A screwing head swings on a pneumatic rotary table. This piece joins the two and must let the head come off and return to the same place. 20 a year.

Datum: the swing axis, x and y in the rotary table's face.
- Rotary table: face Ø60, centring spigot Ø20 standing 3 mm proud, four M5 threads on Ø44 at 45°, and a hole for a 4 mm pin at (−22,0).
- Head's upright: stands on this piece, covering x ±20, y 37 to 49. It has M5 threads at (±6.5,43) and holes for 4 mm pins at (±15.5,43), all in its foot.
- Load: 21 N, at worst 150 mm in front of the upright, and 0.9 N·m about the axis when the swing starts.
- The rotary table's screws must be reachable from above with the upright in place.

The upright stands outside the rotary table's face, so the shape is a 64 mm disc with a 40 mm wide tongue reaching y 49. Fillets of 6 mm blend the two.

Tipping governs: 21 N x 150 mm = 3.2 N·m, and the upright can pry only over half its 12 mm foot. That puts about 525 N on two M5 screws, which they hold easily. They enter from below, where the tongue overhangs the rotary table.

At 12 mm thick, the four upper screws sink 7 mm and keep 5 mm under their heads; the lower two sink 6 mm and keep 6. The bore fits the spigot with 0.04 mm of play. Three reamed holes, 3.98 mm, hold pressed pins, so the head returns to its place.

It is milled from 6061 plate on both faces, light for a swinging piece, and left bright.

The part in CadQuery (millimetres):

```python
"""Turn plate."""

import cadquery as cq


def grid(us, vs):
    return [(u, v) for u in us for v in vs]


def both(size, middle=0):
    return middle - size, middle + size


CLEARANCE = {3: 3.4, 4: 4.5, 5: 5.5, 6: 6.6, 8: 9, 10: 11, 12: 13.5}
COUNTERBORE = {3: 6.5, 4: 8, 5: 10, 6: 11, 8: 15, 10: 18}
DOWEL_TIGHT = 3.98
HEAD_ROTARY = dict(length=117, width=65, height=37, table=60, top=48, pcd=44, m=5, bolt=6, bolts=46, dowels=[(-30, -20), (30, 20)])
ROTARY_PILOT = 20
PILOT_PLAY = 0.04
TURN_PLATE_D, TURN_PLATE_T = 64, 12
SLIDE_W = 40
SLIDE_Y = (5, 37)
UPRIGHT_T = 12
UPRIGHT_Y = SLIDE_Y[1] + UPRIGHT_T / 2
UPRIGHT_SCREWS, UPRIGHT_DOWELS = grid(both(6.5), [UPRIGHT_Y]), grid(both(15.5), [UPRIGHT_Y])


def rotary_dowel(size):
    return [(-size["pcd"] / 2, 0)]


def make_turn_plate():
    back = SLIDE_Y[1] + UPRIGHT_T
    tongue = cq.Workplane("XY").box(SLIDE_W, back, TURN_PLATE_T, centered=(True, False, False))
    plate = (
        cq.Workplane("XY")
        .circle(TURN_PLATE_D / 2)
        .extrude(TURN_PLATE_T)
        .union(tongue)
        .edges("|Z")
        .filter(lambda e: 10 < e.Center().y < back - 10)
        .fillet(6)
    )
    plate = (
        plate.faces(">Z")
        .workplane(origin=(0, 0, 0))
        .hole(ROTARY_PILOT + PILOT_PLAY)
        .polarArray(HEAD_ROTARY["pcd"] / 2, 45, 360, 4)
        .cboreHole(CLEARANCE[5], COUNTERBORE[5], 7)
        .pushPoints(UPRIGHT_SCREWS)
        .hole(CLEARANCE[5])
        .pushPoints(rotary_dowel(HEAD_ROTARY) + UPRIGHT_DOWELS)
        .hole(DOWEL_TIGHT)
    )
    sinks = (
        cq.Workplane("XY")
        .pushPoints(UPRIGHT_SCREWS)
        .circle(COUNTERBORE[5] / 2)
        .extrude(6)
    )
    return plate.cut(sinks)


result = make_turn_plate()
```
